Under the table of a scissor lift, one piece on the right joins the table to the upper ends of two links. One link turns on a fixed pivot; the other slides.

Measure from the outer side face, mid-length, and the table's underside; y runs to the rear.
- Table: M5 studs 21.5 mm inboard, at y = ±79. The table's skirts leave 197 mm of length.
- Fixed pivot: an M8 screw at y = -82, 18 below, with a 22 mm washer outside and a 16 mm bush inside.
- Slide: a roller 11.8 across and 2.8 long, 18 below, moves between y = -8.5 and 81 and must be stopped at 83.1. The washer outside it and the bush inside it must not rub.

Nothing may hang more than 50 mm below the table's underside. A jam at the table's middle presses the roller upward with 1.6 kN. The lift is used indoors and wiped with water and ethanol; 1,000 a year.

An angle does the job: a flange against the table, a wall for pivot and slide. It is laser-cut from 2.5 mm stainless 304, bent once and polished, so wiping does not rust it.

The wall is 33.5 mm deep. That puts 15.5 mm below the pivot line, enough for the 11 mm radius of the washer, and leaves 9.5 mm of metal under the slot. It stays well inside the 50 mm.

The slot is 12 mm wide for the 11.8 roller. With its rear end centred at y = 83, the roller stops at 83.1. The roller is 0.3 longer than the sheet is thick, so washer and bush stay off the wall.

Upward force runs from the slot's edge into the flange and the table. The roller meets that straight edge along a line only, so a jam may mark both.

At 193 mm long, the piece clears each skirt by 2 mm. The flange is 28 wide, with 5.5 mm holes over the studs.

The part in build123d (millimetres):

```python
"""Right table bracket, drawn upside down: z runs down from the table's underside, x inboard from the outer side face, y to the rear from mid-length."""

from math import cos, radians, sin, sqrt
from build123d import *

TRAY_T = 1.5
FIX_X, FIX_Y = 64.5, 79
BASE_Z = 17
M5_CLEAR = 5.5
M8_CLEAR = 8.4
PIVOT_Y, PIVOT_Z, TABLE_OVER_PIVOT = -82, 68.5, 19.5
SPAN_LOW = 163
SPAN_HIGH = 75.5
BRACKET_X, BRACKET_L, BRACKET_T, BRACKET_BEND, BRACKET_FOOT = 86, 193, 2.5, 2.5, 28
BRACKET_CORNER, FOOT_CORNER = 5, 1.5
BASE_BRACKET_H, TABLE_BRACKET_H = 74.5, 33.5
SLOT_W, SLOT_FRONT, SLOT_REAR = 12, -9, 83  # the rear ends of the four guide slots are the lower stop
SWITCH_Z, SWITCH_SLOT_W = 83.5, 3
BUSH_D = 16
SWITCH_PITCH = 6.5
SWITCH_SCREW = 2
LEVER_AT = (-5.5, -5.3)
LEVER_L = 8
NOSE_R = 1.5
LEVER_TRIP = 12
NOSE_ALONG, NOSE_Z = LEVER_AT[0] + LEVER_L * cos(radians(LEVER_TRIP)), SWITCH_Z + LEVER_AT[1] - LEVER_L * sin(radians(LEVER_TRIP))
TRIP_BEFORE = sqrt((BUSH_D / 2 + NOSE_R) ** 2 - (NOSE_Z - PIVOT_Z) ** 2) - NOSE_ALONG
TOP_SWITCH_Y, BOTTOM_SWITCH_Y = PIVOT_Y + SPAN_HIGH - TRIP_BEFORE, PIVOT_Y + SPAN_LOW + TRIP_BEFORE
SLOT_PAST_SWITCH = (SWITCH_PITCH + SWITCH_SCREW - SWITCH_SLOT_W) / 2
SWITCH_SLOT_FRONT, SWITCH_SLOT_REAR = TOP_SWITCH_Y - SLOT_PAST_SWITCH, BOTTOM_SWITCH_Y + SLOT_PAST_SWITCH


def angle_section(plane, along, up, t, bend):
    """A folded strip: its outer corner at the plane's origin, its legs along +x and +y."""
    with BuildSketch(plane) as section:
        Polygon((0, 0), (along, 0), (along, t), (t, t), (t, up), (0, up), align=None)
        fillet(section.vertices().sort_by_distance((0, 0))[0], bend + t)
        fillet(section.vertices().sort_by_distance((t, t))[0], bend)
    return section.sketch


def bracket(inward, height, pivot, switch_slot=False):
    """An angle with its heel on the Y axis, its wall up and its foot toward inward x."""
    with BuildPart() as piece:
        extrude(angle_section(Plane.XZ, BRACKET_FOOT, height, BRACKET_T, BRACKET_BEND), BRACKET_L / 2, both=True)
        fillet(piece.edges().filter_by(Axis.X).group_by(Axis.Z)[-1], BRACKET_CORNER)
        fillet(piece.edges().filter_by(Axis.Z).group_by(Axis.X)[-1], FOOT_CORNER)
        with BuildSketch(Plane.YZ):
            with Locations((PIVOT_Y, pivot)):
                Circle(M8_CLEAR / 2)
            with Locations(((SLOT_FRONT + SLOT_REAR) / 2, pivot)):
                SlotCenterToCenter(SLOT_REAR - SLOT_FRONT, SLOT_W)
            if switch_slot:
                with Locations(((SWITCH_SLOT_FRONT + SWITCH_SLOT_REAR) / 2, SWITCH_Z - BASE_Z)):
                    SlotCenterToCenter(SWITCH_SLOT_REAR - SWITCH_SLOT_FRONT, SWITCH_SLOT_W)
        extrude(amount=BRACKET_T, mode=Mode.SUBTRACT)
        with Locations((BRACKET_X - FIX_X, -FIX_Y), (BRACKET_X - FIX_X, FIX_Y)):
            Hole(M5_CLEAR / 2)
        if inward < 0:
            mirror(about=Plane.YZ, mode=Mode.REPLACE)
    return piece.part


BRACKETS = {
    "right_base_bracket": (-1, BASE_BRACKET_H, PIVOT_Z - BASE_Z, True),
    "left_base_bracket": (1, BASE_BRACKET_H, PIVOT_Z - BASE_Z),
    "right_table_bracket": (1, TABLE_BRACKET_H, TABLE_OVER_PIVOT - TRAY_T),
    "left_table_bracket": (-1, TABLE_BRACKET_H, TABLE_OVER_PIVOT - TRAY_T),
}

result = bracket(*BRACKETS['right_table_bracket'])
```
